The hub of a small water turbine joins six soft paddles to a toothed pinion at each end. It runs under water at 280 rpm. Stall torque is 0.25 N m, and all of it may leave through one end. We make 50,000 a year.

Dimensions are in mm, along the axis from the hub's middle.
- Paddles: six, evenly spaced. Each has a soft round root, 5.2 across and 30 long, centred 13 from the axis. The blade leaving it is 2.6 thick, and its cup starts 19.5 from the axis.
- Pinions: each has a hexagonal plug, 8 across flats at ±24, tapering 0.55° a side and reaching in to ±10. A ball bearing with a 10 bore sits on the pinion from ±24 outward, and the hub's end is its inner shoulder.
- Chamber: inner walls at ±17.2, outer faces at ±19.6, with a 14 hole for the hub to pass. The rotor may float 0.6 each way.

Acetal is stiff in water and moulds accurately, which the hexagons need. The hub is injection moulded in two halves of a tool that part at its middle, so every hollow tapers toward the centre.

The body is 34 mm across and 31 long, which leaves 1.7 mm to each chamber wall against 0.6 of float. Necks of 12.8 mm pass the 14 mm holes and end at ±24 as shoulders for the bearings.

Each paddle slides endwise into a keyhole groove. The round part is 5.0 mm at the middle and about 5.3 at the ends, so a 5.2 mm root enters easily and is gripped near the middle. The neck is 3.0 mm wide at the middle and 3.3 at the ends, too narrow for the root to pull through.

The hexagonal sockets are 0.04 mm tight, and their flats carry the torque. Six pockets from each end, with a 2.4 mm web between them, keep the lobes from becoming thick lumps.

The model, in CadQuery:

```python
"""Turbine hub. About Z. Six keyhole grooves take the paddles' roots."""

import math
import cadquery as cq

FIT = 0.04  # a light grip: the sockets are this much smaller across flats than the pinions' plugs
PADDLES = 6
PADDLE_HALF = 15
HUB_R = 17
ROOT_R = 13
ROOT_D = 5
HEX_AF, HEX_DRAFT = 8, 0.55
TURBINE_BEARING_X = 24


def slope(degrees):
    return math.tan(math.radians(degrees))


def contour(points, inset):
    """The corners of a counterclockwise outline, moved inward by inset."""
    spots = [cq.Vector(*p) for p in points]
    corners = []
    for k, here in enumerate(spots):
        come = (here - spots[k - 1]).normalized()
        go = (spots[(k + 1) % len(spots)] - here).normalized()
        run = inset / (1 + come.dot(go))
        corners.append((here.x - (come.y + go.y) * run, here.y + (come.x + go.x) * run))
    return corners


def polar(radius, degrees):
    return radius * math.cos(math.radians(degrees)), radius * math.sin(math.radians(degrees))


half, step = PADDLE_HALF + 0.5, 360 / PADDLES
top = half + 1
pocket = [(6.9, 19), (8.7, 21), (10.3, 12), (13, 10), (15, 13)]  # radius and angle from the middle of a lobe

# The upper half of the hub and its bearing
part = (
    cq.Workplane("XZ")
    .polyline([
        (0, 0),
        (HUB_R, 0),
        (HUB_R - half * slope(0.6), half),
        (6.4, half),
        (6.4 - (TURBINE_BEARING_X - half) * slope(0.6), TURBINE_BEARING_X),
        (0, TURBINE_BEARING_X),
    ])
    .close()
    .revolve(360, (0, 0, 0), (0, 1, 0))
)

# Hexagonal socket, narrowing inward, with corners on X
af = HEX_AF - FIT
socket = (
    cq.Workplane("XY")
    .polygon(6, (af - 2 * TURBINE_BEARING_X * slope(HEX_DRAFT)) * 2 / math.sqrt(3))
    .workplane(offset=TURBINE_BEARING_X)
    .polygon(6, af * 2 / math.sqrt(3))
    .loft(ruled=True)
)
part = part.cut(socket)

# Keyhole groove, widening toward the end of the hub
spread = top * slope(0.55)
slot = (
    cq.Workplane("XY", origin=((ROOT_R + 20) / 2, 0, 0))
    .rect(20 - ROOT_R, 3)
    .workplane(offset=top)
    .rect(20 - ROOT_R + 2 * spread, 3 + 2 * spread)
    .loft(ruled=True)
)
root = cq.Solid.makeCone(ROOT_D / 2, ROOT_D / 2 + spread, top, pnt=cq.Vector(ROOT_R, 0, 0))
groove = cq.Workplane(obj=root).union(slot)

# Pocket in the middle of a lobe, narrowing toward its floor
outline = [polar(r, -a) for r, a in pocket] + [polar(r, a) for r, a in pocket[::-1]]
hollow = (
    cq.Workplane("XY", origin=(0, 0, 1.2))
    .polyline(contour(outline, (top - 1.2) * slope(0.55)))
    .close()
    .workplane(offset=top - 1.2)
    .polyline(outline)
    .close()
    .loft(ruled=True)
)

for k in range(PADDLES):
    part = part.cut(groove.rotate((0, 0, 0), (0, 0, 1), k * step))
    part = part.cut(hollow.rotate((0, 0, 0), (0, 0, 1), (k + 0.5) * step))

result = part.mirror("XY", union=True)
```
